Close the end of a 76 mm square, 63 bore air cylinder, 1 MPa (proof 1.5). z = 0 is the body's end face, outward positive.

Four M8 x 25 bolts on a 56.5 square, with 2 mm washers and 13 x 8 heads, enter the body 14.2; with a bracket, two are M8 x 40. A 60 x 2 O-ring lies in the bore's 1.5 chamfer. The piston must stop at z = -3.5 with 3,117 N; its 20 mm boss then reaches z = 8 and works in a 20 x 28 x 5 cushion seal. Trapped air, 1.2 MPa, leaves past a needle: 7.85 collar 4 long, M5 x 0.5 thread from 5.5 to 11.4, point at 18.2. A push-in ring for a 10 mm bore retains it.

The Rc1/8 port is on the -y side at z = 10, 7 off centre. Switches slide past into body grooves 5 deep on that side and 2.5 opposite. A bracket leaves a 40 mm round opening from z = 20.3. 4,000 a year.

At 4,000 a year a die pays, and it forms ribs, pockets and chamber at once. The cover is A380, machined on the inner side and port face and painted outside.

It is 75 wide and 20 thick, with pockets between 4 and 5 mm ribs to keep the walls even. The bolt seats are lowered to 8.8, so the heads end at z = 18.8. The port side stands at 33 from the axis and the far side at 35.5, which leaves the switch grooves open. A 38 mm boss, 3 high, fits the bracket's opening.

Inside, a 62.9 spigot centres the cover, and a 34 mm land at z = -3.5 stops the piston. The cushion seal floats in a 29 mm groove, 5.5 wide: it seals on the floor one way and lifts the other. The chamber behind is 23, so the floor backs 2.2 of the seal's section.

Trapped air takes a 2 mm hole beside the land to the needle, then the chamber and the 4 mm port drilling.

The port is drilled 8.4 before the taper tap. The 8.8 that suits a parallel G1/8 is too wide here: Rc1/8 measures 8.57 across its crests at the mouth and less further in, so the crests would be at least 0.23 short on diameter and the joint could leak.

The part in build123d (millimetres):

```python
"""End cover."""

from math import radians, tan
from build123d import *

DRILL_POINT = 140
EDGE = 0.3
BOLT_SQUARE = 56.5  # ISO 15552, bore 63
COVER_SIDE, COVER_T, COVER_CORNER = 75, 20, 1.6
COVER_DRAFT, POCKET_DRAFT = 1, 2.4
COVER_ROUND, LUG_ROOT = 1, 1.2
PORT_FACE, BACK_FACE, SET_BACK_W = 33, 35.5, 36.6  # set back, so that switches slide into the body's grooves
LUG_T, LUG_ROOM_R = 8.8, 11.2  # lugs no thicker than a die casting bears
BOLT_HOLE = 9
BOSS_D, BOSS_H, BOSS_CHAMFER, BOSS_LAND = 38, 3, 1, 0.4
RIB, CORNER_RIB = 5, 4
POCKET_END, PORT_POCKET_END, POCKET_CORNER = 33, 30.5, 1.5
POCKET_DEPTH, PORT_POCKET_DEPTH, VALVE_POCKET_DEPTH, POCKET_ROOT = 17, 3.3, 5.5, 0.6
SPIGOT_D, SPIGOT_L, SPIGOT_LIP = 62.9, 3.2, 0.8
STOP_D, STOP_H = 34, 3.5  # the piston stops on this land, and its thin flange stays clear of the spigot
VENTS, VENT_W = 4, 5  # lead the air across the land at the start of a stroke
GASKET_SEAT_D = 60.4
RECESS_D, RECESS_FLOOR, RECESS_DRAFT = 57, -1.5, 5
CUSHION_SEAT = 3.2
CUSHION_GROOVE_D, CUSHION_GROOVE_W = 29, 5.5  # the ring floats behind a lip: it seals on the floor to cushion, and lifts to let air in
CUSHION_MOUTH_D, CUSHION_FLOOR_STOCK = 25, 0.3  # the ring goes in through this mouth; the die leaves stock on the groove's floor
CHAMBER_D, CHAMBER_END, CHAMBER_CHAMFER = 23, 18, 1  # as close round the boss as the cast wall bears, so that the groove's floor backs the ring
RELIEF_D, RELIEF_DRAFT = 7, 3  # cored holes that even the walls
RELIEFS = [(-1, -21, 12), (6.5, -18, 4), (15, -20, 12), (-15.5, -19, 11), (17.5, 17.5, 1), (-17.5, 17.5, 1)]  # x, y and floor
PORT_OFF_CENTRE, PORT_FROM_FACE = 7, 10
PORT_AT = (PORT_OFF_CENTRE, COVER_T - PORT_FROM_FACE)
PORT_D = 9.728
PORT_DRILL = 8.4  # for the taper tap of Rc1/8; the 8.8 of a parallel G1/8 would cut its crests short
PORT_TAP_DEPTH, PORT_DRILL_DEPTH = 7.5, 9.5
AIRWAY_D, AIRWAY_DEPTH = 4, 29
NEEDLE_AT = (-8.5, 7.2)
NEEDLE_MOUTH_D, NEEDLE_MOUTH_DEPTH = 10, 2
NEEDLE_BORE_D, NEEDLE_BORE_DEPTH = 8, 8.4
NEEDLE_THREAD_D = 5
NEEDLE_DRILL = 4.5
NEEDLE_TAP_DEPTH, NEEDLE_DRILL_DEPTH = 16.3, 18.7
SEAT_HOLE_D, SEAT_HOLE_DEPTH = 2.5, 29
BYPASS_D, BYPASS_FROM_FACE = 2, 16.8
ON_BASE = (Align.CENTER, Align.CENTER, Align.MIN)
HANGING = (Align.CENTER, Align.CENTER, Align.MAX)


def point_length(d):
    """Length of a drill's point."""
    return d / 2 / tan(radians(DRILL_POINT / 2))


def turned(*outline):
    """A solid of revolution about z, from (radius, z) corners."""
    with BuildPart() as part:
        with BuildSketch(Plane.XZ):
            with BuildLine():
                Polyline(*outline, close=True)
            make_face()
        revolve(axis=Axis.Z)
    return part.part


def drilled(d, depth):
    """The room of a drilled hole that starts at z = 0 and runs down."""
    return turned((0, 0), (d / 2, 0), (d / 2, -depth), (0, -depth - point_length(d)))


def tapped(d, tap_depth, drill, drill_depth):
    """The room of a blind tapped hole with a chamfered mouth."""
    return turned((0, 0), (d / 2 + EDGE, 0), (d / 2, -EDGE), (d / 2, -tap_depth), (drill / 2, -tap_depth), (drill / 2, -drill_depth), (0, -drill_depth - point_length(drill)))


def cover_pockets():
    """The mouths of the eight pockets between the cover's ribs."""
    with BuildSketch() as pockets:
        with Locations((0, (POCKET_END - PORT_POCKET_END) / 2)):
            Rectangle(2 * POCKET_END, POCKET_END + PORT_POCKET_END)
        Circle(BOSS_D / 2 + BOSS_LAND, mode=Mode.SUBTRACT)
        for angle in (0, 90):
            Rectangle(2 * COVER_SIDE, RIB, rotation=angle, mode=Mode.SUBTRACT)
            Rectangle(2 * COVER_SIDE, CORNER_RIB, rotation=angle + 45, mode=Mode.SUBTRACT)
        room = 2 * (LUG_ROOM_R + CORNER_RIB)
        with GridLocations(BOLT_SQUARE + room, BOLT_SQUARE + room, 2, 2):
            RectangleRounded(2 * room, 2 * room, room / 2, mode=Mode.SUBTRACT)
    return pockets.faces()


def is_corner(part, edge):
    """True where two faces meet at an angle."""
    a, b = (face.normal_at(edge.center()) for face in part.faces() if any(edge.is_same(e) for e in face.edges()))
    return a.get_angle(b) > 1


def lug_roots():
    """The blends between the four bolt seats and their walls; they run out toward the cover's sides."""
    sunk = EDGE / 10  # so that they cut into seat and wall
    r, inset = LUG_ROOM_R + LUG_T * tan(radians(COVER_DRAFT)) + sunk, COVER_CORNER - LUG_ROOT
    with BuildPart() as rooms:
        with BuildSketch(Plane.XY.offset(LUG_T - sunk)):
            with GridLocations(BOLT_SQUARE + 2 * LUG_ROOM_R, BOLT_SQUARE + 2 * LUG_ROOM_R, 2, 2):
                RectangleRounded(2 * (LUG_ROOM_R + r), 2 * (LUG_ROOM_R + r), r)
        extrude(amount=COVER_T, taper=-COVER_DRAFT)
        fillet(rooms.edges().group_by(Axis.Z)[0], LUG_ROOT)
    with BuildPart() as roots:
        with BuildSketch(Plane.XY.offset(LUG_T - 2 * sunk)):
            with Locations((0, (BACK_FACE - PORT_FACE) / 2)):
                Rectangle(COVER_SIDE - 2 * (COVER_ROUND + EDGE), BACK_FACE + PORT_FACE - 2 * inset)
        extrude(amount=LUG_ROOT + EDGE, taper=45)
        add(rooms.part, mode=Mode.SUBTRACT)
    return roots.part


def cover_head():
    """All of the cover that stands outside the body, as cast: z = 0 lies on the body's end, the port looks to -y."""
    pockets, roots = cover_pockets(), lug_roots()
    with BuildPart() as plate:
        with BuildSketch():
            with GridLocations((COVER_SIDE + SET_BACK_W) / 2, 0, 2, 1):
                RectangleRounded((COVER_SIDE - SET_BACK_W) / 2, COVER_SIDE, COVER_CORNER)
            with Locations((0, (BACK_FACE - PORT_FACE) / 2)):
                Rectangle(BOLT_SQUARE, BACK_FACE + PORT_FACE)
        extrude(amount=LUG_T)
        draft(plate.faces().filter_by(Plane.XY, reverse=True), Plane.XY, COVER_DRAFT)
        fillet([e for e in plate.edges().group_by(Axis.Z)[-1] if abs(e.center().X) > 1], COVER_ROUND)
    with BuildPart() as head:
        with BuildSketch():
            with Locations((0, (BACK_FACE - PORT_FACE) / 2)):
                Rectangle(COVER_SIDE, BACK_FACE + PORT_FACE)
            room = 2 * LUG_ROOM_R
            with GridLocations(BOLT_SQUARE + room, BOLT_SQUARE + room, 2, 2):
                RectangleRounded(2 * room, 2 * room, LUG_ROOM_R, mode=Mode.SUBTRACT)
        extrude(amount=COVER_T)
        fillet([e for e in head.edges().filter_by(Axis.Z) if max(abs(e.center().X), abs(e.center().Y)) > BOLT_SQUARE / 2 + 1], COVER_CORNER)
        draft(head.faces().filter_by(Plane.XY, reverse=True), Plane.XY, COVER_DRAFT)
        fillet(head.edges().group_by(Axis.Z)[-1], COVER_ROUND)
        add(plate.part)
        add(roots)
        for mouth in pockets:
            x, y, _ = mouth.center()
            depth = POCKET_DEPTH if y > -abs(x) else PORT_POCKET_DEPTH if x * PORT_AT[0] > 0 else VALVE_POCKET_DEPTH
            with BuildPart(mode=Mode.SUBTRACT) as core:
                extrude(Pos(0, 0, COVER_T) * mouth, depth, dir=(0, 0, -1))
                fillet([e for e in core.edges().filter_by(Axis.Z) if is_corner(core.part, e)], POCKET_CORNER)
                draft(core.faces().filter_by(Plane.XY, reverse=True), Plane((0, 0, COVER_T), z_dir=(0, 0, -1)), POCKET_DRAFT)
                fillet(core.edges().group_by(Axis.Z)[0], POCKET_ROOT)
        with BuildPart() as boss:
            with Locations((0, 0, COVER_T)):
                Cone(BOSS_D / 2, BOSS_D / 2 - BOSS_H * tan(radians(POCKET_DRAFT)), BOSS_H, align=ON_BASE)
            chamfer(boss.edges().group_by(Axis.Z)[-1], BOSS_CHAMFER)
    return head.part


def chamber_r(z, d=CHAMBER_D):
    """Radius of the cored cushion chamber or of its mouth, which have draft."""
    return d / 2 - (z - CUSHION_SEAT) * tan(radians(POCKET_DRAFT))


def chamber_end():
    """(radius, z) round the closed end of the cushion chamber."""
    start = CHAMBER_END - CHAMBER_CHAMFER
    return [(chamber_r(start), start), (chamber_r(CHAMBER_END) - CHAMBER_CHAMFER, CHAMBER_END), (0, CHAMBER_END)]


def cover_hollow():
    """The rooms that the die leaves in the cover's inner side: recess round the stop, vents, cored holes and cushion chamber."""
    start = -STOP_H - 1
    lean = (RECESS_FLOOR - start) * tan(radians(RECESS_DRAFT))
    recess = turned((STOP_D / 2 - lean, start), (RECESS_D / 2 + lean, start), (RECESS_D / 2, RECESS_FLOOR), (STOP_D / 2, RECESS_FLOOR))
    step = CUSHION_SEAT - CUSHION_FLOOR_STOCK
    chamber = turned((0, start), (chamber_r(start, CUSHION_MOUTH_D), start), (chamber_r(step, CUSHION_MOUTH_D), step), (chamber_r(step), step), *chamber_end())
    with BuildPart() as reliefs:
        for x, y, floor in RELIEFS:
            with Locations((x, y, start)):
                Cone(RELIEF_D / 2, RELIEF_D / 2 - (floor - start) * tan(radians(RELIEF_DRAFT)), floor - start, align=ON_BASE)
        fillet([e for e in reliefs.edges().filter_by(GeomType.CIRCLE) if e.center().Z > start + 1], COVER_ROUND)
    with BuildPart() as hollow:
        add(recess)
        fillet(hollow.edges().group_by(Axis.Z)[-1].sort_by(SortBy.LENGTH)[-1], POCKET_ROOT)
        with BuildSketch(Plane.XY.offset(RECESS_FLOOR)):
            with PolarLocations((CUSHION_MOUTH_D + STOP_D) / 4, VENTS, 45):
                Rectangle(STOP_D - CUSHION_MOUTH_D, VENT_W)
        extrude(amount=start - RECESS_FLOOR, taper=-RECESS_DRAFT)
        add([chamber, reliefs.part])
    return hollow.part


def on_port_face(at):
    """A place on the cover's port face, z outward."""
    return Location((at[0], -PORT_FACE, at[1]), (90, 0, 0))


head = cover_head()
spigot = turned((0, 0), (GASKET_SEAT_D / 2, 0), (GASKET_SEAT_D / 2, SPIGOT_LIP - SPIGOT_L), (SPIGOT_D / 2, SPIGOT_LIP - SPIGOT_L),
                (SPIGOT_D / 2, EDGE - SPIGOT_L), (SPIGOT_D / 2 - EDGE, -SPIGOT_L), ((STOP_D + RECESS_D) / 4, -SPIGOT_L), (STOP_D / 2, -STOP_H), (0, -STOP_H))
hollow = cover_hollow()
port = [tapped(PORT_D, PORT_TAP_DEPTH, PORT_DRILL, PORT_DRILL_DEPTH), drilled(AIRWAY_D, AIRWAY_DEPTH)]
valve = [turned((0, 0), (NEEDLE_MOUTH_D / 2 + EDGE, 0), (NEEDLE_MOUTH_D / 2, -EDGE), (NEEDLE_MOUTH_D / 2, -NEEDLE_MOUTH_DEPTH), (NEEDLE_BORE_D / 2 + EDGE, -NEEDLE_MOUTH_DEPTH),
                (NEEDLE_BORE_D / 2, -NEEDLE_MOUTH_DEPTH - EDGE), (NEEDLE_BORE_D / 2, -NEEDLE_BORE_DEPTH), (NEEDLE_THREAD_D / 2, -NEEDLE_BORE_DEPTH),
                (NEEDLE_THREAD_D / 2, -NEEDLE_TAP_DEPTH), (0, -NEEDLE_TAP_DEPTH)), drilled(NEEDLE_DRILL, NEEDLE_DRILL_DEPTH), drilled(SEAT_HOLE_D, SEAT_HOLE_DEPTH)]
bypass = drilled(BYPASS_D, NEEDLE_AT[1] + STOP_H)
with BuildPart() as cover:
    add(head)
    add(spigot)
    add(hollow, mode=Mode.SUBTRACT)
    with Locations((0, 0, CUSHION_SEAT)):
        Cylinder(CUSHION_GROOVE_D / 2, CUSHION_GROOVE_W, align=HANGING, mode=Mode.SUBTRACT)
    with GridLocations(BOLT_SQUARE, BOLT_SQUARE, 2, 2):
        Hole(BOLT_HOLE / 2)
    with Locations(on_port_face(PORT_AT)):
        add(port, mode=Mode.SUBTRACT)
    with Locations(on_port_face(NEEDLE_AT)):
        add(valve, mode=Mode.SUBTRACT)
    with Locations(Location((NEEDLE_AT[0], BYPASS_FROM_FACE - PORT_FACE, -STOP_H), (180, 0, 0))):
        add(bypass, mode=Mode.SUBTRACT)

result = cover.part
```
